When a robot vacuum's dust cup is seated, its air outlet must seal against the fan's inlet neck. The cup is lifted out and put back every day.

- Neck: upper rim 16 x 62 mm outside, 10 x 56 mm inside, round corners.
- Cup: flat floor round a port of 10 x 56 mm, parallel to the rim and 2 mm above it when seated. The gap varies by a few tenths from one robot to the next.
- The seal stays on the neck when the cup leaves.
- Suction across it: 1 kPa at most. Fine dust on one side.
- It may push the cup up with no more than 2 N, or the cup's light catches lose their grip.
- 30,000 a year, fitted by hand.

The push on the cup is the tightest demand, and it rules out solid rubber. Soft polyurethane foam presses with about 3.5 kPa when squeezed by a third. The ring covers some 410 mm², so it pushes with 410 x 0.0035 = 1.4 N.

Foam 3 mm thick in a 2 mm gap is squeezed by 1 mm, which still leaves contact when the gap is a few tenths wide. The pressure exceeds the 1 kPa of suction.

The ring is 3 mm wide all round, the full width of the neck's rim, with the port left clear at 10 x 56 mm. It is cut from self-adhesive sheet on a steel-rule die, so it sticks to the neck and the cup slides off its plain face.

The model, in FreeCAD:

```python
"""Port gasket."""

import FreeCAD as App
import Part
from FreeCAD import Vector

PORT_SIZE = (10, 56)
PORT_LAND = 3
GASKET_T = 3


def oblong(size, r, grow=0):
    """Plate of the gasket's thickness, with round corners."""
    width, length = size[0] + 2 * grow, size[1] + 2 * grow
    box = Part.makeBox(width, length, GASKET_T, Vector(-width / 2, -length / 2, 0))
    corners = [e for e in box.Edges if e.BoundBox.ZLength > GASKET_T / 2]
    return box.makeFillet(r + grow, corners)


size = PORT_SIZE

ring = oblong(size, r=2, grow=PORT_LAND).cut(oblong(size, r=2))

result = ring
Part.show(result)
```
